An outboard motor hangs on a vertical tube of 28.575 mm diameter behind a boat's cross beam, and this part is the fixed jaw between them, which must bring the tube back to the same height and heading after every removal. From the beam's face, the tube's axis is 33 mm aft; the beam has horizontal slots for M8 nuts 19.05 mm above and below the part's centre, and the tube has a blind recess there, 6.1 mm across and 2 mm deep, facing the beam. A loose outer jaw pulls in with two M8 screws 48 mm apart at mid-height, the motor thrusts 245 N ahead or astern 260 mm below the centre, and 80 jaws are needed each year for use in fresh water.

I mill it from 6061-T6 and anodise it: a block of 31.75 × 69.85 × 63.5 mm with a half-round saddle.

The saddle's axis lies 1.25 mm outside the block's face. The two jaws therefore never touch, and the screws squeeze the tube.

Four M8 screws of its own hold the base to the beam, so it stays put when the tube comes out. Their heads sink 11.5 mm into counterbores, below the outer jaw. The thrust's moment is 245 × 0.26 = 64 N m. Shared by screw rows 38.1 mm apart, that is about 840 N a screw, which is modest for M8.

At 24 mm from the middle, each counterbore leaves about 2.6 mm of metal beside the saddle. Midway between the upper and lower counterbores, each pinch screw has 20 mm of thread.

A 5.97 mm hole in the centre holds a pressed 6 mm dowel. Its tip enters the tube's recess and sets height and heading.

The part in FreeCAD (millimetres):

```python
"""Clamp base. Stays screwed to the motor beam when the tube is taken out."""

import FreeCAD as App
import Part
from FreeCAD import Vector

CLEAR = {3: 3.4, 4: 4.5, 5: 5.5, 6: 6.6, 8: 9, 10: 11}  # clearance holes
GRID = 38.1
CORE = 6.8
CLAMP_SIZE, CLAMP_GAP, CLAMP_SCREW_Y, CLAMP_BORE = (31.75, 69.85, 63.5), 2.5, 24, (14.287, 6)
BASE_BORE, PINCH_TAP = 11.5, 20  # depth of the base's counterbores and threads
CLAMP_PIN_HOLE = 5.97
TUBE_D = 28.575


def pm(size):
    return (-size / 2, size / 2)


def corners(size):
    return [(x, y) for x in pm(size[0]) for y in pm(size[1])]


def drilled(mouth, inward, d, depth):
    return Part.makeCylinder(d / 2, depth, Vector(*mouth), inward)


X = Vector(1, 0, 0)
CLAMP_HOLES, PINCH_HOLES = corners((2 * CLAMP_SCREW_Y, GRID)), [(y, 0) for y in pm(2 * CLAMP_SCREW_Y)]


def saddle():
    """The block of a tube clamp; x = 0 is the face at the gap."""
    thick, width, height = CLAMP_SIZE
    block = Part.makeBox(thick, width, height, Vector(0, -width / 2, -height / 2))
    tube = Part.makeCylinder(TUBE_D / 2, 2 * height, Vector(-CLAMP_GAP / 2, 0, -height))
    return block.cut(tube)


thick = CLAMP_SIZE[0]
part = saddle()
holes = [drilled((0, y, z), X, d, depth) for y, z in CLAMP_HOLES for d, depth in ((CLEAR[8], thick), (CLAMP_BORE[0], BASE_BORE))]
# threads are plain, at their major diameter
holes += [drilled((0, y, z), X, 8, PINCH_TAP) for y, z in PINCH_HOLES]
holes += [*[drilled((0, y, z), X, CORE, thick) for y, z in PINCH_HOLES], drilled((0, 0, 0), X, CLAMP_PIN_HOLE, thick)]
for hole in holes:
    part = part.cut(hole)

result = part.removeSplitter()
Part.show(result)
```
